The frame of a one-handed block plane carries all its other pieces; x runs from the heel, z from the sole. A 41.3 mm wide blade lies on a plane that rises 20° toward the heel from x = 112 mm and slews 1.5° each way about its edge. Up that plane, a cap presses the blade at 13 mm with 535 N and a clamp at 69 mm with 740 N. At 45.5 mm an M6 screw pulls 1.3 kN from a seat 4.2 mm below the plane. Between seat and blade a lateral lever runs on its thread, 1.5 mm thick with a collar 1.5 mm deep. A 1.5 mm depth lever swings on a 3 mm cross pin at x = 39.2, z = 16.4, and an M7 stud stands at x = 6.5. Under the toe a plate 4 mm thick and 42.92 mm wide slides 4 mm. Its 12 mm boss reaches up to z = 10.5 and takes a knob's M6 stem, which moves between x = 134 and 138. A lever seat lies at z = 14, with a 3 mm pin at x = 121.5. Fingers grip the sides, at most 60 mm apart. Yearly need: 20,000.

Walls, ribs and bosses round an open trough make this a casting. Grey iron, sand cast with 1.5° of draft and 2 mm root fillets, gives them in one piece; a steel block of 160 × 51 × 31 mm would weigh 2.0 kg before milling.

The floor is 4 mm thick. The walls are 3.7 mm thick and 43.6 mm apart at the foot. Draft opens them to about 44.4 mm where the blade passes between them, so it meets them at about 1.5° of slew. A ramp about 22 mm long and a 15 × 9 mm post back the blade where it is pressed. They share one plane, so one setting of the cutter mills both. The ramp's flanks start 41.5 mm apart and open 1.5° each, which guides the edge but lets the blade turn.

A 1.8 mm saw cut through the post takes the depth lever. A cross rib ties the screw boss to both walls. Finger hollows 1.6 mm deep are milled in the sides and leave about 1.8 mm of iron, the thinnest place in the walls. The stud's hole ends only 1 mm above the sole. It is made with a flat-bottomed drill, as the 1.8 mm point of a common 6 mm drill would come through by 0.8 mm. The drill's depth is set from the sole, since the top of the boss stays as cast.

The part in FreeCAD (millimetres):

```python
"""Body."""

import FreeCAD as App
import Part
from FreeCAD import Vector
from math import asin, cos, pi, radians, sin, tan

LENGTH, WIDTH, END_SAG = 160, 51, 6
FLOOR, WALL, WALL_ROUND = 4, 3.7, 2.1
WALL_LINE = [(-6, 7), (6, 7.3), (20, 8.4), (40, 13.5), (60, 23.7), (70, 29), (82, 31.3), (100, 26), (120, 16.5), (140, 10.5), (154, 8.8), (165, 8.5)]
HOLLOW_X, HOLLOW_Z, HOLLOW_L, HOLLOW_H, HOLLOW_DEPTH, HOLLOW_LIFT = 81.5, 15, 36, 21, 1.6, 1  # part of an ellipsoid, whose centre lies the lift outside the wall
DRAFT, STOCK, ROOT = 1.5, 2, 2  # of the castings: draft, machining stock, root fillets
EDGE_X, BED_ANGLE, BED_LENGTH = 112, 20, 26
BED_W, BED_FLARE = 41.5, 1.5  # the bed's flanks guide the blade at its edge and open toward the heel, so that it can slew
MOUTH_X, MOUTH_L, MOUTH_W, MOUTH_H, MOUTH_R = 108.5, 10, 43, 5.5, 2  # the corners have the cutter's radius
RIB_X, RIB_T, RIB_Z, RIB_BLEND = 117.7, 3.5, 13.5, 1.5
DECK_Z, BAND_W, BAND_H = 7.5, 7, 0.8
PAD_Z, PAD_W, PAD_REACH = 14, 20, 26
POCKET_W, POCKET_Z, STEM_SLOT = 13.5, 11, 6.5
BOSS_X, BOSS_D, CROSS_RIB_Z = 68, 14, 10
BOSS_N = -4.2  # leaves the lateral lever one pitch of room under the blade, wherever its thread starts
POST_X, POST_L, POST_W = 41.5, 15, 9
LUG_X, LUG_L, LUG_Z = 25.5, 5, 20
SAW_D, SAW_W, SAW_Z, SAW_END = 50, 1.8, 11, 44  # slot for the depth lever
HEEL_BOSS_D, HEEL_BOSS_Z, STUD_HOLE = 11.5, 10, 9  # the stud's hole is drilled flat, as a drill point would come through the sole
FULCRUM_U = 45.5
FULCRUM_D = 6
FULCRUM_HOLE = 9.8
PIVOT_U = 74
PIVOT_N = -9.5
PIVOT_D = 3
STUD_X = 6.5
STUD_D = 7
PLATE_T = 4
PIN_X = 121.5
PIN_D = 3
PIN_HOLE = 6.5
PIN_PLAY = 0.1
CAM_OPEN = 16.5
CAM_SHUT = 12.5
BED = App.Placement(
    Vector(EDGE_X, 0, 0),
    App.Rotation(
        Vector(-cos(radians(BED_ANGLE)), 0, sin(radians(BED_ANGLE))),
        Vector(0, -1, 0),
        Vector(sin(radians(BED_ANGLE)), 0, cos(radians(BED_ANGLE))),
        "ZXY",
    ),
)
PIVOT = BED.multVec(Vector(PIVOT_U, 0, PIVOT_N))
SLIDE_X, SLIDE = PIN_X + (CAM_OPEN + CAM_SHUT) / 2, CAM_OPEN - CAM_SHUT
HOLLOW_RIM = cos(asin(HOLLOW_LIFT / (HOLLOW_LIFT + HOLLOW_DEPTH)))
HOLLOW_AXES = (HOLLOW_L / 2 / HOLLOW_RIM, HOLLOW_LIFT + HOLLOW_DEPTH, HOLLOW_H / 2 / HOLLOW_RIM)
LEAN = tan(radians(DRAFT))


def rounded(corners):
    """A closed wire from corners (point, radius)."""
    bends = []
    for i, (point, radius) in enumerate(corners):
        back = (corners[i - 1][0] - point).normalize()
        ahead = (corners[(i + 1) % len(corners)][0] - point).normalize()
        half = back.getAngle(ahead) / 2
        reach = radius / tan(half)
        middle = point + (back + ahead).normalize() * (radius / sin(half) - radius)
        bends.append((radius, point + back * reach, middle, point + ahead * reach))
    edges = []
    for (radius, start, middle, end), following in zip(bends, bends[1:] + bends[:1]):
        if radius:
            edges.append(Part.Arc(start, middle, end).toShape())
        edges.append(Part.LineSegment(end, following[1]).toShape())
    return Part.Wire(edges)


def arc(centre, radius, start, end):
    """A level arc between two angles in radians."""
    angles = (start, (start + end) / 2, end)
    return Part.Arc(*[centre + Vector(radius * cos(a), radius * sin(a), 0) for a in angles]).toShape()


def slot(start, end, width, depth):
    """A slot between the centres of its round ends, extruded by the vector depth."""
    along = (end - start).normalize() * (width / 2)
    side = depth.cross(end - start).normalize() * (width / 2)
    outline = Part.Wire([
        Part.LineSegment(start - side, end - side).toShape(),
        Part.Arc(end - side, end + along, end + side).toShape(),
        Part.LineSegment(end + side, start + side).toShape(),
        Part.Arc(start + side, start - along, start - side).toShape(),
    ])
    return Part.Face(outline).extrude(depth)


def level(piece, z):
    """The faces of a piece that lie flat at height z, the largest last."""
    faces = [
        f for f in piece.Faces
        if isinstance(f.Surface, Part.Plane) and abs(f.Surface.Axis.z) > 0.999 and abs(f.CenterOfMass.z - z) < 0.01
    ]
    return sorted(faces, key=lambda f: f.Area)


def sole_outline():
    """The sole with its round ends."""
    half = WIDTH / 2
    heel_left, heel_right = Vector(END_SAG, half, 0), Vector(END_SAG, -half, 0)
    toe_left, toe_right = Vector(LENGTH - END_SAG, half, 0), Vector(LENGTH - END_SAG, -half, 0)
    return Part.Face(Part.Wire([
        Part.Arc(heel_left, Vector(0, 0, 0), heel_right).toShape(),
        Part.LineSegment(heel_right, toe_right).toShape(),
        Part.Arc(toe_right, Vector(LENGTH, 0, 0), toe_left).toShape(),
        Part.LineSegment(toe_left, heel_left).toShape(),
    ]))


def body_casting():
    """The body as it leaves the sand."""
    inner, outer, high = WIDTH / 2 - WALL, WIDTH / 2 + STOCK + 0.4, 40
    across = inner + WALL / 2
    bed_z = lambda x: (EDGE_X - x) * tan(radians(BED_ANGLE)) + STOCK
    # Sole and humped walls
    start, end = WALL_LINE[0][0], WALL_LINE[-1][0]
    half = [(outer, -STOCK, 0), (outer - high * LEAN, high, 0), (inner + (high - FLOOR) * LEAN, high, 0), (inner, FLOOR, ROOT)]
    section = half + [(-y, z, r) for y, z, r in reversed(half)]
    casting = Part.Face(rounded([(Vector(start, y, z), r) for y, z, r in section])).extrude(Vector(end - start, 0, 0))
    line = [Vector(x, -WIDTH, z) for x, z in WALL_LINE]
    curve = Part.BSplineCurve()
    curve.interpolate(line)
    rest = Part.makePolygon([line[-1], Vector(end, -WIDTH, 2 * high), Vector(start, -WIDTH, 2 * high), line[0]])
    above = Part.Face(Part.Wire([curve.toShape()] + rest.Edges)).extrude(Vector(0, 2 * WIDTH, 0))
    casting = casting.cut(above)
    casting = casting.makeFillet(
        WALL_ROUND, [e for e in casting.Edges if e.Length > LENGTH and not isinstance(e.Curve, Part.Line)]
    )
    # Screw boss, post, lug and heel boss: middle, length and width at the top, corner radius, height
    for x, length, width, corner, z in (
        (BOSS_X, BOSS_D, BOSS_D, 0, bed_z(BOSS_X - BOSS_D / 2)),
        (POST_X, POST_L, POST_W, ROOT, bed_z(POST_X - POST_L / 2)),
        (LUG_X, LUG_L, POST_W, ROOT, LUG_Z),
        (STUD_X, HEEL_BOSS_D, HEEL_BOSS_D, 0, HEEL_BOSS_Z),
    ):
        foot = (z - FLOOR) * LEAN
        if corner:
            outlines = [
                rounded([
                    (Vector(x + i * (length / 2 + grow), j * (width / 2 + grow), height), corner + grow)
                    for i, j in ((1, 1), (-1, 1), (-1, -1), (1, -1))
                ])
                for grow, height in ((foot, FLOOR), (0, z))
            ]
            boss = Part.makeLoft(outlines, True, True)
        else:
            # The seam is turned toward the wall, where the cross rib covers its foot
            boss = Part.makeCone(width / 2 + foot, width / 2, z - FLOOR, Vector(x, 0, FLOOR))
            boss = boss.rotated(Vector(x, 0, 0), Vector(0, 0, 1), 90)
        casting = casting.fuse(boss)
    floor = level(casting, FLOOR)[-1]
    casting = casting.makeFillet(ROOT, [e for w in floor.Wires if not w.isSame(floor.OuterWire) for e in w.Edges])
    casting = casting.makeFillet(1.2, [e for f in level(casting, LUG_Z) + level(casting, HEEL_BOSS_Z) for e in f.Edges])
    # Toe deck with its pad, and the raised band along the toe
    casting = casting.fuse(Part.makeBox(LENGTH + 4 - RIB_X, 2 * across, DECK_Z, Vector(RIB_X + 1, -across, 0)))
    pad_r = 3
    corner_y = PAD_W / 2 - pad_r
    turn = asin(corner_y / (PAD_REACH - pad_r))
    corner_x = PIN_X + (PAD_REACH - pad_r) * cos(turn)
    outlines = []
    for z in (DECK_Z, PAD_Z + STOCK):
        lean = (z - DECK_Z) * LEAN
        side = PAD_W / 2 - lean
        back = Part.makePolygon([
            Vector(corner_x, side, z), Vector(RIB_X + lean, side, z), Vector(RIB_X + lean, -side, z), Vector(corner_x, -side, z)
        ])
        outlines.append(Part.Wire([
            arc(Vector(corner_x, -corner_y, z), pad_r - lean, -pi / 2, -turn),
            arc(Vector(PIN_X, 0, z), PAD_REACH - lean, -turn, turn),
            arc(Vector(corner_x, corner_y, z), pad_r - lean, turn, pi / 2),
        ] + back.Edges))
    casting = casting.fuse(Part.makeLoft(outlines, True, True))
    casting = casting.makeFillet(ROOT, [
        e for e in level(casting, DECK_Z)[-1].Edges
        if RIB_X + 2 < e.CenterOfMass.x < LENGTH - BAND_W and abs(e.CenterOfMass.y) < PAD_W
    ])
    end_radius = ((WIDTH / 2) ** 2 + END_SAG**2) / (2 * END_SAG)
    band = Part.makeBox(40, 2 * across, BAND_H, Vector(LENGTH - 20, -across, DECK_Z))
    band = band.cut(Part.makeCone(
        end_radius + BAND_H * tan(radians(30)), end_radius, BAND_H,
        Vector(LENGTH - BAND_W - end_radius, 0, DECK_Z + BAND_H), Vector(0, 0, -1),
    ))
    casting = casting.fuse(band)
    # From wall to wall: the ramp for the bed, the rib across the screw boss, and the rib before the mouth
    ramp_x, rib_x, foot_z, deck_z = BED.multVec(Vector(BED_LENGTH, 0, 0)).x, RIB_X + RIB_T, FLOOR - 0.1, DECK_Z - 0.1
    cross_rib = [(RIB_T / 2 + 4, 0, 0), (RIB_T / 2 + 4, foot_z, 0), (RIB_T / 2 + 0.5, foot_z, ROOT), (RIB_T / 2, CROSS_RIB_Z, 1.5)]
    for corners in (
        [(ramp_x - 5, 0, 0), (ramp_x - 5, foot_z, 0), (ramp_x - 1, foot_z, ROOT), (ramp_x, bed_z(ramp_x), 1), (EDGE_X, bed_z(EDGE_X), 0), (EDGE_X, 0, 0)],
        [(BOSS_X + x, z, r) for x, z, r in cross_rib] + [(BOSS_X - x, z, r) for x, z, r in reversed(cross_rib)],
        [(RIB_X - 4, 0, 0), (RIB_X - 4, foot_z, 0), (RIB_X + (foot_z - DECK_Z) * LEAN, foot_z, ROOT), (RIB_X + (RIB_Z - DECK_Z) * LEAN, RIB_Z, 1.2),
         (rib_x, RIB_Z, 1.2), (rib_x + 0.5, deck_z, ROOT), (rib_x + 4, deck_z, 0), (rib_x + 4, 0, 0)],
    ):
        profile = Part.Face(rounded([(Vector(x, across, z), r) for x, z, r in corners]))
        casting = casting.fuse(profile.extrude(Vector(0, -2 * across, 0)))
    casting = casting.removeSplitter()
    # The front rib blends into the walls
    return casting.makeFillet(
        RIB_BLEND, [e for f in level(casting, RIB_Z) for e in f.Edges if abs(e.CenterOfMass.y) > inner]
    )


def bed_flank(u):
    """Half the bed's width."""
    return BED_W / 2 + u * tan(radians(BED_FLARE))


# Sole, sides and ends
body = body_casting().common(sole_outline().extrude(Vector(0, 0, 40)))

# Finger hollows
a, b, c = HOLLOW_AXES
hollow = Part.makeSphere(1).transformGeometry(App.Matrix(a, 0, 0, 0, 0, b, 0, 0, 0, 0, c, 0, 0, 0, 0, 1))
for side in (1, -1):
    body = body.cut(hollow.translated(Vector(HOLLOW_X, side * (WIDTH / 2 + HOLLOW_LIFT), HOLLOW_Z)))

# Mouth, and the recess, pocket and slot in which the mouth plate slides
mouth = Part.makeBox(MOUTH_L, MOUTH_W, MOUTH_H, Vector(MOUTH_X, -MOUTH_W / 2, 0))
body = body.cut(mouth.makeFillet(MOUTH_R, [e for e in mouth.Edges if e.BoundBox.ZLength > 1]))
body = body.cut(Part.makeBox(LENGTH, MOUTH_W, PLATE_T, Vector(EDGE_X, -MOUTH_W / 2, 0)))
for width, depth in ((POCKET_W, POCKET_Z), (STEM_SLOT, PAD_Z + STOCK)):
    body = body.cut(
        slot(Vector(SLIDE_X - SLIDE / 2, 0, 0), Vector(SLIDE_X + SLIDE / 2, 0, 0), width, Vector(0, 0, depth))
    )

# Top of the toe pad, with the hole for the mouth lever's pin
body = body.cut(
    Part.makeBox(2 * PAD_REACH, PAD_W + 2, 2 * STOCK, Vector(PIN_X - PAD_REACH / 2, -PAD_W / 2 - 1, PAD_Z))
)
body = body.cut(Part.makeCylinder((PIN_D + PIN_PLAY) / 2, PIN_HOLE, Vector(PIN_X, 0, PAD_Z - PIN_HOLE)))

# Bed and post top in one plane; below it the top of the boss, with the fulcrum screw's thread
corners = [
    BED.multVec(Vector(u, side * bed_flank(u), 0))
    for u, side in ((0, -1), (BED_LENGTH + 6, -1), (BED_LENGTH + 6, 1), (0, 1))
]
body = body.cut(Part.Face(Part.makePolygon(corners + corners[:1])).extrude(BED.Rotation.multVec(Vector(0, 0, 8))))
for u, length, n in ((BED_LENGTH, 64, 0), (FULCRUM_U - 10, 22, BOSS_N)):
    box = Part.makeBox(length, 2 * POST_W, 8, Vector(u, -POST_W, n))
    box.Placement = BED
    body = body.cut(box)
thread = Part.makeCylinder(FULCRUM_D / 2, FULCRUM_HOLE, Vector(FULCRUM_U, 0, BOSS_N - FULCRUM_HOLE))
thread.Placement = BED
body = body.cut(thread)

# Slot through post and lug, hole for the depth lever's pin, and the stud's thread
saw_z = SAW_Z + SAW_D / 2
body = body.cut(
    slot(Vector(LUG_X - LUG_L, -SAW_W / 2, saw_z), Vector(SAW_END, -SAW_W / 2, saw_z), SAW_D, Vector(0, SAW_W, 0))
)
body = body.cut(Part.makeCylinder(PIVOT_D / 2, 2 * POST_W, PIVOT - Vector(0, POST_W, 0), Vector(0, 1, 0)))
body = body.cut(Part.makeCylinder(STUD_D / 2, STUD_HOLE, Vector(STUD_X, 0, HEEL_BOSS_Z - STUD_HOLE)))

result = body.removeSplitter()
Part.show(result)
```
